- Joins the rod of a gas balancer to a robot's swinging arm.
- Datum: centre of the bearing.
- Bearing: sealed spherical roller, 72 mm outside, 28 wide. It goes in from one side and is greased from outside.
- A cover on that side has four M5 screws on an 86 mm circle.
- Pin: 35 mm, with a spacer of 44 mm outside diameter on each side of the bearing.
- Rod: M24 x 1.5, threaded end 37 mm long; its washer bears at 85 mm from the datum. The joint is tightened to 73 kN.
- Room: a slot 64 mm wide, its floor 56 mm from the datum. The cover and its screw heads need 9 mm of that width.
- Swing: at the rear the rod points 12° down from the line of the slot's floor. It turns over the top and ends 32° above that line at the front.
- Load: pull of 53 kN when warm, 69 kN at the relief pressure, while the eye swings.
- 400 a year.

The slot allows a radius of 56 mm, and the cover's screws sit at 43. A 50 mm radius puts each M5 in the middle of a 14 mm wall and leaves 6 mm to the floor.

The eye is 40 mm thick. The bearing lies in its middle: pressed into a 71.96 mm bore against a shoulder on the far side, with 6 mm left in front for the cover's spigot. Beside the bearing 1,240 mm² of steel carry the pull, 43 MPa on average at 53 kN.

The shank is 40 mm square. Round the M24 thread 1,148 mm² remain, or 46 MPa. Fillets of 16 mm lead it into the ring. The thread is 37 mm deep, so the rod's end cannot bottom before its washer bears, and its drilled hole ends 3.4 mm short of the bearing.

These stresses suit S355. At 400 a year I flame cut the outline from plate, then mill the end square for the rod's washer, and bore and tap it. A radial M6 hole takes the grease nipple, whose tip stands 60 mm from the datum. It sits 60° from the shank, on the side that the swing keeps off the floor; on the other side it would strike.

CAD program (FreeCAD, mm):

```python
"""Rod eye."""

import math
import FreeCAD as App
import Part
from FreeCAD import Vector

PITCH = {3: 0.5, 4: 0.7, 5: 0.8, 6: 1, 8: 1.25, 10: 1.5, 12: 1.75, 16: 2, 20: 2.5, 24: 3}
FINE = 1.5  # pitch of the rod's thread
LEAD_IN = 1
ROD_THREAD = 24
ROD_END = 37
ROD_EYE_R, ROD_EYE_WIDTH, ROD_EYE_REACH = 50, 40, 85
BEARING_D = 72
BEARING_WIDTH = 28
EYE_COVER_CIRCLE, EYE_COVER_COUNT, EYE_COVER_SCREW = 86, 4, 5
EYE_MOUTH = 46
X, Y, Z = Vector(1, 0, 0), Vector(0, 1, 0), Vector(0, 0, 1)


def polar(r, angle, y=0):
    return Vector(r * math.cos(math.radians(angle)), y, r * math.sin(math.radians(angle)))


def around(circle, count, y):
    """The places of a ring of screws, which straddle the x axis."""
    return [polar(circle / 2, (k + 0.5) * 360 / count, y) for k in range(count)]


def bored(point, way, d, depth, lead=LEAD_IN):
    """A seat bored to a fit, with a lead-in."""
    return [Part.makeCylinder(d / 2, depth, point, way),
            Part.makeCone(d / 2 + lead, d / 2, lead, point, way)]


def tapped(point, way, d, depth, pitch=None):
    """Blind threads; the core hole goes three pitches deeper and ends in the drill's point."""
    pitch = pitch or PITCH[d]
    core, floor = (d - pitch) / 2, depth + 3 * pitch
    return [Part.makeCylinder(d / 2, depth, point, way),
            Part.makeCylinder(core, floor, point, way),
            Part.makeCone(core, 0, core * math.tan(math.radians(20)), point + way * floor, way)]


PRESS = 0.04  # off the diameter of the bearing's bore, for its press fit
BEARING_SINK = (ROD_EYE_WIDTH - BEARING_WIDTH) / 2
NIPPLE = polar(ROD_EYE_R, 210)


def bearing_seat(width, nipple):
    """A shoulder and a cover hold the outer ring, and close in on the pin's spacers to keep the grease."""
    front = -width / 2
    depth = BEARING_SINK + BEARING_WIDTH
    holes = bored(Vector(0, front, 0), Y, BEARING_D - PRESS, depth)
    holes.append(Part.makeCylinder((BEARING_D - 8) / 2, 2, Vector(0, front + depth, 0), Y))
    holes.append(Part.makeCylinder(EYE_MOUTH / 2, (width - BEARING_WIDTH) / 2 - 2, Vector(0, front + depth + 2, 0), Y))
    for point in around(EYE_COVER_CIRCLE, EYE_COVER_COUNT, front):
        holes += tapped(point, Y, EYE_COVER_SCREW, 9)
    holes.append(Part.makeCylinder(6 / 2, nipple.Length - BEARING_D / 2 + 1, nipple, nipple * -1))
    return holes


# side view: the eye runs into the shank through a fillet on each side
fillet = 16
half, back = ROD_EYE_WIDTH / 2, -ROD_EYE_WIDTH / 2
cx = half + fillet
cz = -math.sqrt((ROD_EYE_R + fillet) ** 2 - cx ** 2)
centre = Vector(cx, 0, cz)
on_eye = centre * (ROD_EYE_R / (ROD_EYE_R + fillet))
on_shank = Vector(half, 0, cz)
middle = centre + ((on_eye + on_shank) * 0.5 - centre).normalize() * fillet


def right(p):
    return Vector(p.x, back, p.z)


def left(p):
    return Vector(-p.x, back, p.z)


corner = Vector(half, 0, -ROD_EYE_REACH)
side = Part.Wire([
    Part.Arc(right(on_eye), Vector(0, back, ROD_EYE_R), left(on_eye)).toShape(),
    Part.Arc(left(on_eye), left(middle), left(on_shank)).toShape(),
    Part.LineSegment(left(on_shank), left(corner)).toShape(),
    Part.LineSegment(left(corner), right(corner)).toShape(),
    Part.LineSegment(right(corner), right(on_shank)).toShape(),
    Part.Arc(right(on_shank), right(middle), right(on_eye)).toShape(),
])
eye = Part.Face(side).extrude(Y * ROD_EYE_WIDTH)

eye = eye.cut(bearing_seat(ROD_EYE_WIDTH, NIPPLE))
eye = eye.cut(tapped(Vector(0, 0, -ROD_EYE_REACH), Z, ROD_THREAD, ROD_END, FINE))

result = eye.removeSplitter()
Part.show(result)
```
